In a horizontal cotton press, a ram packs toward a door and then draws back, and the packed cotton tries to follow it. Strips on floor and roof, two on each, must hold it back, yet let the finished bale slide out through the door. The chamber is of 3 mm aluminium sheet and 1,720 mm long from the door's sill to the ram's face at rest. While packing, the ram stops 820 mm from the sill; to eject, it runs past all strips. Its face has a notch for each strip, 20 mm wide and 36 high. The ram gives 20 kN, so a strip may have to hold 5 kN. 80 strips a year.

Holding one way and sliding the other calls for saw teeth. The strip is laser cut from 8 mm 5052 aluminium, which welds to the chamber, and leaves 6 mm on each side in the ram's notch.

Eight teeth at 175 mm pitch make it 1,400 mm long, so it covers most of the packed cotton and most of the ram's packing stroke. Each tooth is 30 mm high with an upright face toward the door, which stops cotton from moving back. Behind that face it slopes down to 8 mm, about 7.5°, and the bale rides up this ramp on its way out.

Even if one tooth held all 5 kN, its base of 175 x 8 mm would see only 3.6 MPa in shear.

The part in CadQuery (millimetres):

```python
"""Retainer. Its steep flanks face the door, at -y."""

import cadquery as cq

STIFFENER = 8
TOOTH = (175, 30)
TEETH = 8

(pitch, high), root = TOOTH, 8
teeth = [point for k in range(TEETH) for point in ((k * pitch, high), (k * pitch + 8, high), ((k + 1) * pitch, root))]

result = (
    cq.Workplane("YZ")
    .polyline([(0, 0), *teeth, (TEETH * pitch, 0)])
    .close()
    .extrude(STIFFENER / 2, both=True)
)
```
